- Purpose: carries two conduit clamps on the outside of a robot's link arm, which has only one place to fix to.
- That place is a machined pad, 143 x 143 mm, in cast aluminium. Its centre is the datum, with z along the arm. Round the pad the arm's surface lies 5 mm lower.
- Clamps: centred at z = -314 and z = 230. Each foot is 134 mm wide and 34 along the arm. Two M8 screws, 114 mm apart, hold it and reach 8 mm past the foot.
- Load: take 200 N at each clamp, square to the arm, from the harness being swung.
- The strip must not touch the arm outside the pad.
- Weld spatter and dust.
- Yearly need: 800.

Both clamps stand well beyond the pad, so the strip is a double cantilever. The longer side reaches 263 mm past the pad's edge, and its clamp's centre lies 243 mm past it. I choose 8 mm S235 plate. The clamps' M8 screws then find a full diameter of thread in the strip itself and end flush with its back, clear of the arm.

The waist is 108 mm wide. Under 200 N it is stressed to 200 x 243 / 1,152 = 42 MPa and bends by about 1 mm, well within the 5 mm gap.

The ends widen to 140 mm to bear the whole of each clamp's foot. Four M8 screws fix the middle to the pad, 96 mm apart across the arm and 90 along it. Everything is flat, so one laser cut gives the outline. Tapping the four clamp threads and powder coating finish it.

The model, in build123d:

```python
"""Conduit strip. The centre of the pad's face is at (0, -350, 510); -y points away from the arm."""

import math
from typing import NamedTuple
from build123d import *

X, Y, Z = Vector(1, 0, 0), Vector(0, 1, 0), Vector(0, 0, 1)
PITCH = {3: 0.5, 4: 0.7, 5: 0.8, 6: 1, 8: 1.25, 10: 1.5, 12: 1.75, 16: 2, 24: 3}  # by thread size: pitch, clearance hole, counterbore
CLEARANCE = {3: 3.4, 4: 4.5, 5: 5.5, 6: 6.6, 8: 9, 10: 11, 12: 13.5, 16: 17.5}
SINK = {5: 10, 6: 11, 8: 15, 10: 18, 12: 20, 16: 26}


def facing(origin, way, x=None):
    """A plane whose z points that way."""
    return Plane(Vector(origin), x_dir=x or (Y if abs(Vector(way).X) > 0.99 else X - Vector(way) * Vector(way).X), z_dir=way)


def side(y):
    """The plane at y in which x and z are drawn; its normal is -y."""
    return Plane.XZ.offset(-y)


def put(origin, way, x=None):
    return facing(origin, way, x).location


def spot(frame, *point):
    return (frame * Pos(*point)).position


def aim(frame, way):
    return spot(frame, way) - frame.position


def corners(points):
    """The lines and arcs (start, middle or None, end) round points (u, v) or (u, v, radius)."""
    turns, path = [], []
    for before, point, after in zip(points[-1:] + points, points, points[1:] + points[:1]):
        here, radius = Vector(*point[:2]), point[2] if len(point) > 2 else 0
        u, v = (Vector(*before[:2]) - here).normalized(), (Vector(*after[:2]) - here).normalized()
        half = math.radians(u.get_angle(v)) / 2
        leg = radius / math.tan(half) if radius else 0
        turns.append((here + u * leg, here + (u + v).normalized() * (radius / math.sin(half) - radius) if radius else None, here + v * leg))
    for turn, following in zip(turns, turns[1:] + turns[:1]):
        if turn[1] is not None:
            path.append(turn)
        if (following[0] - turn[2]).length > 1e-6:
            path.append((turn[2], None, following[0]))
    return path


def anticlockwise(points):
    area = sum(a[0] * b[1] - b[0] * a[1] for a, b in zip(points, points[1:] + points[:1]))
    return points if area > 0 else points[::-1]


def edges_round(points):
    return [Edge.make_line(a, c) if b is None else Edge.make_three_point_arc(a, b, c) for a, b, c in corners(anticlockwise(points))]


def outline(points, plane=Plane.XY):
    return plane * Face(Wire(edges_round(points)))


class Holes(NamedTuple):
    """Like holes from these points along one way: drilled, flat (counterbored), reamed, tapped, countersunk as a notch, or a mouth that ends in the drill's point."""

    points: list
    way: Vector
    d: float
    depth: float
    kind: str = "drill"
    pitch: float = 0

    @property
    def core(self):
        return round(self.d - self.pitch + 0.001, 1) if self.kind == "tap" else self.d

    @property
    def drilled(self):
        return self.depth + 2.5 * self.pitch

    def moved(self, frame):
        return self._replace(points=[spot(frame, p) for p in self.points], way=aim(frame, self.way))

    def only(self, k):
        return self._replace(points=[self.points[k]])

    def places(self):
        return [put(p, -self.way) for p in self.points]

    def threads(self):
        return [{"male": False, "d": self.d, "pitch": self.pitch, "from": list(p), "to": list(p + self.way * self.depth)} for p in self.points]


def tapped(points, way, d, depth, pitch=0):
    return Holes([Vector(p) for p in points], way, d, depth, "tap", pitch or PITCH[d])


def bored(points, way, d, depth, kind="drill"):
    return Holes([Vector(p) for p in points], way, d, depth, kind)


NOTCH_PILOT, DRILL_POINT = 2.5, 118


class Bolts(NamedTuple):
    """Like screws: where their heads bear, the way they point, their size, and how much they clamp."""

    points: list
    way: Vector
    d: int
    length: int
    grip: float

    def moved(self, frame):
        return self._replace(points=[spot(frame, p) for p in self.points], way=aim(frame, self.way))

    def at(self, depth):
        return [Vector(p) + self.way * depth for p in self.points]

    def places(self, frame=Location()):
        return [frame * put(p, -self.way) for p in self.points]

    def clear(self, start=0, end=None):
        return bored(self.at(start), self.way, CLEARANCE[self.d], (end or self.grip) - start)

    def sunk(self, depth, d=0):
        return bored(self.at(-depth), self.way, d or SINK[self.d], depth, "flat")

    def tapped(self, depth=0):
        return tapped(self.at(self.grip), self.way, self.d, depth or self.length - self.grip + 2 * PITCH[self.d])


def drill(*groups):
    """Cuts holes in the part being built; a thread is plain, with its tap drill running on under it."""
    for holes in groups:
        r, core = holes.d / 2, holes.core / 2
        profile = [(0, 0), (r, 0), (r, holes.depth)] + ([(core, holes.depth), (core, holes.drilled)] if holes.pitch else []) + [(0, holes.drilled)]
        if holes.kind == "mouth":
            profile[-1] = (0, holes.depth + r / math.tan(math.radians(DRILL_POINT / 2)))
        if holes.kind == "notch":
            profile = [(0, -0.5), (r + 0.5, -0.5), (NOTCH_PILOT / 2, r - NOTCH_PILOT / 2), (NOTCH_PILOT / 2, holes.depth), (0, holes.depth)]
        cutter = Solid.revolve(outline(profile, Plane.XZ), 360, Axis.Z)
        add([cutter.moved(put(p, holes.way)) for p in holes.points], mode=Mode.SUBTRACT, clean=False)


CLAMP_AXIS = 56
CLAMP_SPAN = 57
CLAMP_EAR = 16


def clamp_bolts(length, under=0):
    return Bolts([(x, 0, CLAMP_AXIS + CLAMP_EAR) for x in (-CLAMP_SPAN, CLAMP_SPAN)], -Z, 8, length, CLAMP_AXIS + CLAMP_EAR + under)


STRIP_Y = -350
STRIP_T = 8
STRIP_BOLTS = Bolts([(x, STRIP_Y - STRIP_T, z) for x in (-48, 48) for z in (465, 555)], Y, 8, 20, STRIP_T)
CLAMP_Z = (196, 740)
LINK_CLAMPS = [put((0, STRIP_Y - STRIP_T, z), -Y) for z in CLAMP_Z]
STRIP_CLAMP_BOLTS = clamp_bolts(80)
STRIP_SIDE = [(70, CLAMP_Z[0] - 20, 5), (70, CLAMP_Z[0] + 20, 5), (54, CLAMP_Z[0] + 30, 8), (54, 436, 8), (64, 448, 8), (64, 572, 8), (54, 584, 8), (54, CLAMP_Z[1] - 30, 8),
              (70, CLAMP_Z[1] - 20, 5), (70, CLAMP_Z[1] + 20, 5)]
STRIP = STRIP_SIDE + [(-x, z, r) for x, z, r in STRIP_SIDE[::-1]]
STRIP_HOLES = [STRIP_BOLTS.clear(), *[STRIP_CLAMP_BOLTS.moved(place).tapped(STRIP_T) for place in LINK_CLAMPS]]

with BuildPart() as strip:
    extrude(outline(STRIP, side(STRIP_Y)), STRIP_T)
    drill(*STRIP_HOLES)

result = strip.part
```
